Each end of our stator needs an insulator that the coils are wound over. One design serves both ends, 30,000 a year.

Take the stator's end face as z = 0 and the shaft as the axis. The face has nine teeth 40° apart, the first at 90°. They are 5.2 mm wide, with tips 8.4 mm wide between the 30 mm bore and radius 15.8; the slots end at radius 21, square to each tooth. Three holes of 1.7 mm at radius 22.3, at 90°, 210° and 330°, are free for locating.

Film liners 0.25 mm thick come up through the slots and need 2.5 mm of support beyond the iron. The end turns then pile up 3.4 mm high. A rotor of 29.2 mm spins inside; the metal shield leaves 46.7 mm across and 8.8 mm of height. Expect 140 °C, winding tension and impregnating resin.

The wire pulls on thin walls at 140 °C, so I choose PPS with 40% glass. It stays stiff there and flows into sections under a millimetre. It is injection-moulded, with the parting at the seating face.

A base 3 mm thick repeats the stator's teeth and bore. Its slots are 0.05 mm larger than the iron's at flanks and bottom, so the liner rests on iron and slides through without catching, as long as the insulator sits true to the stator. The wire bends over the top edges of the base's teeth under tension, and square edges could crack its enamel and short turns, so both long edges of each tooth have a radius of 0.5 mm. In a base of 2.5 mm that would cut the liner's support to 2 mm; 3 mm keeps 2.5 mm of straight flank under the radius. With its walls the insulator stands 7.2 mm high, within the shield's 8.8 mm.

Two walls rise 4.2 mm from the base and hold the 3.4 mm of end turns with 0.8 mm to spare. The outer one is a closed nine-sided ring 0.9 mm thick, which follows the slot bottoms and stands between wire and shield. The inner one is a separate cheek on each tooth, as wide as the tooth's tip, which keeps the turns off the rotor; the gaps between the cheeks let the needle through. Both have 0.5° of draft. The outside is trimmed to 46.4 mm to clear the shield. Three pegs of 1.6 mm, 2 mm long, locate it. In their 1.7 mm holes they let it shift by 0.05 mm, as much as the slots allow, so an edge of the base comes about flush with the iron at worst. Pegs of 1.5 mm would let it shift by 0.1 mm, and an edge could stand 0.05 mm into the iron's slot and catch the liner.

CAD program (CadQuery, mm):

```python
"""End insulator."""

from math import cos, radians, sin, sqrt, tan
import cadquery as cq

TEETH, FIRST_TOOTH, STATOR_BORE_D = 9, 90, 30
TOOTH_W = 5.2
SHOE_W = 8.4
SHOE_R = 15.8
SLOT_R = 21
PEG_R = 22.3
PEG_D = 1.6
PEGS = 3
INSULATOR_D = 46.4
INSULATOR_T = 3
EDGE_R = 0.5
CHEEK_T = 0.9
CHEEK_H = 4.2
DRAFT = 0.5


def polar(r, angle):
    return r * cos(radians(angle)), r * sin(radians(angle))


def turned(point, angle):
    """A corner (x, y), turned about the origin."""
    x, y = point
    c, s = polar(1, angle)
    return x * c - y * s, x * s + y * c


def mirrored(corners):
    """The corners of one side, and back along their mirror image in Y."""
    return [*corners, *[(x, -y) for x, y in reversed(corners)]]


HALF_SLOT = 180 / TEETH
TOOTH_ANGLES = [FIRST_TOOTH + 360 * k / TEETH for k in range(TEETH)]


def slot_corners(inset=0):
    """One slot, along X between two teeth: from its opening round the first tooth to the yoke, and back."""
    shoe, flank, bottom = SHOE_R + inset, TOOTH_W / 2 + inset, SLOT_R - inset
    side = [(SHOE_R - 2.5, SHOE_W / 2), (shoe, SHOE_W / 2), (shoe, flank), (bottom, flank)]
    corners = mirrored([turned(corner, -HALF_SLOT) for corner in side])
    return [*corners[:4], (bottom / cos(radians(HALF_SLOT)), 0), *corners[4:]]


def wall_corners(r):
    """The corners of the wall, between the teeth, with its flats at radius r."""
    return [polar(r / cos(radians(HALF_SLOT)), angle + HALF_SLOT) for angle in TOOTH_ANGLES]


insulator = (
    cq.Workplane("XY")
    .circle(INSULATOR_D / 2)
    .circle(STATOR_BORE_D / 2)
    .extrude(INSULATOR_T)
)
slot = cq.Workplane("XY").polyline(slot_corners(-0.05)).close().extrude(INSULATOR_T)
for angle in TOOTH_ANGLES:
    insulator = insulator.cut(slot.rotate((0, 0, 0), (0, 0, 1), angle + HALF_SLOT))

# The wire bends over both long edges of each tooth, which a saddle-shaped cut rounds
flank, low, high = TOOTH_W / 2 - 0.05, INSULATOR_T - 1, INSULATOR_T + 1
saddle = (
    cq.Workplane("YZ", origin=(SHOE_R - 0.05, 0, 0))
    .moveTo(-flank, low)
    .lineTo(-flank, INSULATOR_T - EDGE_R)
    .radiusArc((-flank + EDGE_R, INSULATOR_T), EDGE_R)
    .lineTo(flank - EDGE_R, INSULATOR_T)
    .radiusArc((flank, INSULATOR_T - EDGE_R), EDGE_R)
    .lineTo(flank, low)
    .lineTo(flank + 1, low)
    .lineTo(flank + 1, high)
    .lineTo(-flank - 1, high)
    .lineTo(-flank - 1, low)
    .close()
    .extrude(SLOT_R - SHOE_R + 0.1)
)
for angle in TOOTH_ANGLES:
    insulator = insulator.cut(saddle.rotate((0, 0, 0), (0, 0, 1), angle))

# A closed wall stands between the end turns and the shield, and a cheek on each tooth keeps them from the rotor
top = cq.Workplane("XY", origin=(0, 0, INSULATOR_T))
wall_r = SLOT_R + 0.05
wall_inside = (
    top.polyline(wall_corners(wall_r))
    .close()
    .workplane(offset=CHEEK_H)
    .polyline(wall_corners(wall_r + CHEEK_H * tan(radians(DRAFT))))
    .close()
    .loft(ruled=True)
)
wall = (
    cq.Workplane("XY", origin=(0, 0, INSULATOR_T))
    .polyline(wall_corners(wall_r + CHEEK_T))
    .close()
    .extrude(CHEEK_H, taper=DRAFT)
    .intersect(
        cq.Workplane("XY", origin=(0, 0, INSULATOR_T))
        .circle(INSULATOR_D / 2)
        .extrude(CHEEK_H, taper=DRAFT)
    )
    .cut(wall_inside)
)
insulator = insulator.union(wall)

bore_r = STATOR_BORE_D / 2
back = SHOE_R - 0.05
front = back - CHEEK_T
bore_y = sqrt(bore_r**2 - front**2)
pad_y = TOOTH_W / 2 - (EDGE_R + 0.1)
cheek = (
    cq.Workplane("XY", origin=(0, 0, INSULATOR_T))
    .moveTo(front, -SHOE_W / 2)
    .lineTo(back, -SHOE_W / 2)
    .lineTo(back, -pad_y)
    .lineTo(bore_r + CHEEK_T, -pad_y)  # keeps the cheek's thickness behind the bore, between the rounded edges
    .lineTo(bore_r + CHEEK_T, pad_y)
    .lineTo(back, pad_y)
    .lineTo(back, SHOE_W / 2)
    .lineTo(front, SHOE_W / 2)
    .lineTo(front, bore_y)
    .threePointArc((bore_r, 0), (front, -bore_y))
    .close()
    .extrude(CHEEK_H, taper=DRAFT)
)
for angle in TOOTH_ANGLES:
    insulator = insulator.union(cheek.rotate((0, 0, 0), (0, 0, 1), angle))

pegs = (
    cq.Workplane("XY")
    .polarArray(PEG_R, FIRST_TOOTH, 360, PEGS)
    .circle(PEG_D / 2)
    .extrude(-2)
)
insulator = insulator.union(pegs)

result = insulator
```
